A robot's cable junction box is folded from 3 mm steel sheet into a trough, open at both ends and on top. Design the piece that closes an end.

Sizes of the trough, from its floor's inner face: 75 mm up to the rim, 78 between the walls, with an inner radius of 3 where walls meet floor.

The lid lies on a foam gasket over the rim. At each end two M5 screws hold it, 56 apart, centred between the walls and 5 mm in from the trough's end. The screws need something to hold in, and the box has no other fixing for them. The gasket's opening begins 13 mm in from the end.

Joints must keep out dust and splashing water (IP54). Each box takes two ends, so 8,000 a year.

A thin end would need a folded flange and nuts for the lid's screws, and each extra joint could leak. I make it a solid plate, 10 mm thick, and tap the M5 threads straight into its top edge. They run down the middle of the thickness, 5 mm from the trough's end, with 2.5 mm of steel on each side. At 12 mm deep they are blind, so no water gets in through them.

The plate is 78 × 75 mm and fills the trough's section. Its lower corners have a radius of 3.5, just over the bend's 3, so they don't foul it.

S235 welds readily to the steel trough, and a weld all round makes the joint tight. The outline is cut by laser and needs no milling. Only the two edge holes are made afterwards, in a jig.

The model, in CadQuery:

```python
"""Box end. y counts from the underside of the trough's floor, so the plate stands on the floor's inner face at y = 3 and ends at the rim at y = 78.
x counts from 3 mm inside one wall's inner face, and z runs through the plate's thickness."""

import cadquery as cq

PITCH = {5: 0.8}

BOX_FLOOR = 72
BOX_SIDE = 72
BOX_WALL = 3
BOX_END_THICK = 10
BOX_DEPTH = BOX_SIDE + 2 * BOX_WALL
BOX_LID_POINTS = [8, BOX_FLOOR - 8]


def tapped(size, depth):
    """What a tapped hole takes away, down along -y from the origin."""
    drill, deep = size - PITCH[size], depth + 2 * PITCH[size]
    return (
        cq.Workplane("XY")
        .polyline([
            (0, 0), (size / 2, 0), (size / 2, -depth),
            (drill / 2, -depth), (drill / 2, -deep), (0, -deep - 0.3 * drill),
        ])
        .close()
        .revolve(360, (0, 0), (0, 1))
    )


piece = (
    cq.Workplane("XY", origin=(-BOX_WALL, BOX_WALL, 0))
    .box(BOX_FLOOR + 2 * BOX_WALL, BOX_DEPTH - BOX_WALL, BOX_END_THICK, centered=False)
    .faces("<Y").edges("|Z").fillet(3.5)
)

for u in BOX_LID_POINTS:
    piece = piece.cut(tapped(5, 12).translate((u, BOX_DEPTH, BOX_END_THICK / 2)))

result = piece
```
